This is the fixed half of the joint at which a drone's arm folds down 90°; 480 a year, outdoors. Measured from the tube's axis at the joint face (x outward, z up), it holds a 28 mm tube that ends at x = -8 (a 4.2 mm hole in its +y wall at x = -22 takes the tip of an M4 locating screw), a 20.9 mm cable grommet in front of that, and an 8 × 10 mm hinge bush across the arm at z = -17, with the moving half's knuckles, 6 mm in radius, from y = ±5.1 outward. On top it carries a 6 mm thick latch lever on a 4 mm pin at x = -9, z = 25, the lever's 8.4 mm spring on a seat at x = -27, z = 17, and an M5 locking plunger across the arm at x = -34, z = 22; below, a 14 × 10 × 3 mm rubber buffer 21 mm from the hinge stops the arm. Thrust is 128 N upward, 465 mm out, and the latch pulls 160 N.

Thrust gives 128 × 0.465 = 60 N m, which closes the joint at the top and pulls the hinge with about 1.7 kN. I mill the sleeve from 7075-T6, so that face, hinge and latch hold their places to one another.

The sleeve is 35 mm across and 38 mm long. Its 28.1 mm bore grips 30 mm of tube in adhesive, and an 8 mm lip with a 21 mm way takes the grommet. An M4 screw from the side, where bending is least, sets the tube while the bond cures.

One middle knuckle, 10 mm wide, holds the whole bush. Above and below the bore it has 40 mm², so the pull makes 43 MPa. Notches beside it clear the other knuckles by 1 mm.

Two ears with a 6.2 mm slot guide the lever, a shallow pocket keeps the spring, and a lug behind them takes the plunger. The lower lug slants at 45°, so the buffer is met squarely at 90°.

The part in CadQuery (millimetres):

```python
"""Inner sleeve."""

import math
import cadquery as cq

BOND = 0.1  # a bonded socket is so much wider than its tube
LEAD_IN = 0.5
TUBE_D = 28
SEAL_T = 3
FOLD_LEN, FOLD_D, FOLD_LIP, FOLD_WAY = 38, 35, 8, 21
FOLD_DECK = 18.5
FOLD_FLAT = 18.5
FOLD_SCREW = 22
HINGE_Z = -17
BUSH_D = 8
KNUCKLE = 6
KNUCKLE_ROOM = 7
KNUCKLE_MID = 5
LUG_TIP = 30.5
EAR_HALF = 8
EAR_R = 4.5
LEVER_SLOT = 6.2
LATCH_PIN_D = 4
LEVER_AT = (-9, 25)
SAFETY_AT = (-34, 22)
SAFETY_LUG = (4, 3.5)
SAFETY_THREAD = 5
SPRING_X = -27
SPRING_D = 8.4
SPRING_SEAT = 17
FOLD_ANGLE = 90


def sin(degrees):
    return math.sin(math.radians(degrees))


def cos(degrees):
    return math.cos(math.radians(degrees))


def turned(x, y, degrees):
    return (x * cos(degrees) - y * sin(degrees), x * sin(degrees) + y * cos(degrees))


def outline(points):
    """A polygon; a third number rounds that corner."""
    corners = [p[:2] for p in points]
    sketch = cq.Sketch().polygon([*corners, corners[0]])
    for x, y, radius in (p for p in points if len(p) > 2):
        sketch = sketch.reset().vertices(cq.selectors.NearestToPointSelector((x, y, 0))).fillet(radius)
    return sketch.reset()


def prism(points, start, end):
    """A side view's outline, extruded from start to end toward -y."""
    return cq.Workplane("XZ").workplane(offset=start).placeSketch(outline(points)).extrude(end - start)


def on_lug(r):
    """x and z on a stop lug's face, r from the hinge."""
    x, z = turned(r, SEAL_T / 2, -FOLD_ANGLE / 2)
    return -x, HINGE_Z + z


def fold_sleeve(pin_at, slot):
    """The sleeve with its ears. The joint face is x = 0; the sleeve runs toward -x."""
    x, z = pin_at
    tip = on_lug(LUG_TIP)
    ear_height = 2 * (z + EAR_R - FOLD_DECK)
    deck = cq.Workplane("YZ").center(0, FOLD_DECK).rect(2 * EAR_HALF, ear_height).extrude(-FOLD_LEN)
    # the fin that the lug is cut from
    fin = cq.Workplane("YZ").center(0, tip[1] / 2).rect(2 * KNUCKLE_MID, -tip[1]).extrude(-FOLD_LEN)
    # a rib for the locating screw's thread
    rib_y, rib_z = turned(FOLD_D / 2, 0, 30)
    rib = (
        cq.Workplane("YZ")
        .polyline([(rib_y, -rib_z), (FOLD_FLAT, -4), (FOLD_FLAT, 4), (rib_y, rib_z)])
        .close()
        .extrude(-FOLD_LEN)
    )
    heel = HINGE_Z - KNUCKLE
    side = [
        (0, FOLD_DECK),
        (0, heel),
        (on_lug(10)[0], heel, 3.5),
        (*tip, 1.5),
        (tip[0] - 6, -FOLD_FLAT, 3.5),
        (-FOLD_LEN, -FOLD_FLAT),
        (-FOLD_LEN, FOLD_DECK),
    ]
    ear = [
        (x - EAR_R, FOLD_DECK),
        (x - EAR_R, z + EAR_R, EAR_R - 0.5),
        (x + EAR_R, z + EAR_R, EAR_R - 0.5),
        (x + EAR_R, FOLD_DECK),
    ]
    return (
        cq.Workplane("YZ")
        .circle(FOLD_D / 2)
        .extrude(-FOLD_LEN)
        .union(deck)
        .union(fin)
        .edges("|X")
        .filter(lambda e: abs(e.Center().y) < EAR_HALF + 1 and abs(e.Center().z) < FOLD_D / 2)
        .fillet(5)
        .union(rib)
        .intersect(prism(side, -FOLD_D, FOLD_D))
        .union(prism(ear, slot / 2, EAR_HALF))
        .union(prism(ear, -EAR_HALF, -slot / 2))
    )


def cross_hole(x, z, d):
    """A hole's cylinder, along y through the whole sleeve."""
    return cq.Workplane("XZ").center(x, z).circle(d / 2).extrude(FOLD_D, both=True)


(x, z), (half, face) = SAFETY_AT, SAFETY_LUG
safety_lug = prism(
    [(x - half, FOLD_DECK), (x - half, z + half, 3), (x + half, z + half, 3), (x + half, FOLD_DECK)],
    -EAR_HALF,
    -face,
)
safety_hole = cq.Workplane("XZ", origin=(x, face, z)).circle(SAFETY_THREAD / 2).extrude(-EAR_HALF)

# Room beside the hinge for the other sleeve's knuckles
notch_top = HINGE_Z + KNUCKLE_ROOM
notch = [(-KNUCKLE_ROOM, -FOLD_D), (-KNUCKLE_ROOM, notch_top, 3.5), (1, notch_top), (1, -FOLD_D)]

# The hinge knuckle stands out from the sleeve's face
top, heel = HINGE_Z + KNUCKLE, HINGE_Z - KNUCKLE
knuckle = [
    (-KNUCKLE_ROOM, top),
    (KNUCKLE, top, KNUCKLE - 0.5),
    (KNUCKLE, heel, KNUCKLE - 0.5),
    (-KNUCKLE_ROOM, heel),
]

socket_r = (TUBE_D + BOND) / 2
bore = (
    cq.Workplane("XY")
    .polyline([
        (-FOLD_LEN, 0),
        (-FOLD_LEN, socket_r + LEAD_IN),
        (-FOLD_LEN + LEAD_IN, socket_r),
        (-FOLD_LIP, socket_r),
        (-FOLD_LIP, FOLD_WAY / 2),
        (0, FOLD_WAY / 2),
        (0, 0),
    ])
    .close()
    .revolve(360, (0, 0, 0), (1, 0, 0))
)
screw_hole = cq.Workplane("XZ", origin=(-FOLD_SCREW, FOLD_D, 0)).circle(4 / 2).extrude(FOLD_D)
spring_seat = (
    cq.Workplane("XY", origin=(SPRING_X, 0, SPRING_SEAT))
    .circle((SPRING_D + 0.6) / 2)
    .extrude(FOLD_DECK - SPRING_SEAT)
)

result = (
    fold_sleeve(LEVER_AT, LEVER_SLOT)
    .union(safety_lug)
    .cut(safety_hole)
    .cut(prism(notch, KNUCKLE_MID, FOLD_D))
    .cut(prism(notch, -FOLD_D, -KNUCKLE_MID))
    .union(prism(knuckle, -KNUCKLE_MID, KNUCKLE_MID))
    .cut(bore)
    .cut(screw_hole)
    .cut(cross_hole(0, HINGE_Z, BUSH_D))
    .cut(cross_hole(*LEVER_AT, LATCH_PIN_D))
    .cut(spring_seat)
)
```
